At each end of a ceiling track, a block in the channel on the right, as one looks out of that end, carries the rubber buffer that a 22 kg robot meets if its limits fail at 1 m/s. Half of the 11 J, over half of the buffer's 15 mm, peaks at about 1.5 kN. Measured from the track's underside and middle plane, the channel runs from 6 to 65.5 mm up and from 14 to 38 mm out; above 58 mm a lip closes it from 25 mm outward. An M6 screw comes down through the top, 19.5 mm out and 20 mm from the track's end. The buffer has an M4 × 10 stud and sits 28.75 mm out, 31 mm up at one end of the track and 43 mm up at the other. The yearly need is 200.

The block has to take 1.5 kN well below the one screw that holds it, so it must not tip. I let it fill the channel with 0.3 mm of clearance to the floor, lip and web, and make it 78 mm long. It can then tilt by only 0.3/78, about 0.2°, before the track itself holds it.

Its section is a step: 23.7 mm wide below the lip, and a 10.4 mm rib that rises past the lip to seat under the track's top. The M6 thread goes down the middle of that rib, 18 mm deep.

Both buffer heights are tapped M4 in every block, so one piece serves either end of the track. It is milled from 6061 lying on its inner side, which shows the cutter the whole step, then tapped and tumbled.

CAD program (FreeCAD, mm):

```python
"""Right stop."""

import FreeCAD as App
import Part
from FreeCAD import Vector

PITCH = {3: 0.5, 4: 0.7, 5: 0.8, 6: 1, 8: 1.25, 10: 1.5}  # ISO 261 coarse
RAIL_W = 76
RAIL_H = 70
RAIL_FOOT = 6
RAIL_TOP = 4.5
RAIL_WEB = 20
LIP_H = 12
LIP_FOOT = 13
LIP_Z = RAIL_H - LIP_H
STOP_L, STOP_HOLE_X, STOP_HOLE_Y = 78, 20, 19.5
HOOK = 4  # ribs on the web that hold the conductor bar
WHEEL_D = 50
WHEEL_W = 14.5
WHEEL_Y = 21.5
AXLE_Z = RAIL_FOOT + WHEEL_D / 2
LIP_ROLLER_D = 30
LIP_ROLLER_X = 41
PINCH = (-LIP_ROLLER_X, LIP_Z - LIP_ROLLER_D / 2)
UP = Vector(0, 0, 1)
LEFT = Vector(-1, 0, 0)


def drill(shape, places, d, depth):
    """Holes from places, each a point and the axis that points out of the hole."""
    return shape.cut([Part.makeCylinder(d / 2, depth, point, -axis) for point, axis in places])


def tap(shape, places, d, depth):
    """A blind thread, drilled three pitches deeper."""
    shape = drill(shape, places, d, depth)
    return drill(shape, places, d - PITCH[d], depth + 3 * PITCH[d])


def buffer_seat(hand, z):
    return Vector(-STOP_L, hand * (WHEEL_Y + WHEEL_W / 2), z), LEFT


hand = -1

low, high, inner, outer = RAIL_FOOT + 0.3, RAIL_H - RAIL_TOP, RAIL_WEB / 2 + HOOK + 0.3, RAIL_W / 2
corners = [
    (inner, low),
    (outer, low),
    (outer, LIP_Z - 0.3),
    (outer - LIP_FOOT - 0.3, LIP_Z - 0.3),
    (outer - LIP_FOOT - 0.3, high),
    (inner, high),
]
points = [Vector(0, hand * y, z) for y, z in corners]
profile = Part.Face(Part.makePolygon(points + points[:1]))
stop = profile.extrude(LEFT * STOP_L)
stop = tap(stop, [(Vector(-STOP_HOLE_X, hand * STOP_HOLE_Y, high), UP)], 6, 18)
stop = tap(stop, [buffer_seat(hand, z) for z in (AXLE_Z, PINCH[1])], 4, 12)

result = stop
Part.show(result)
```
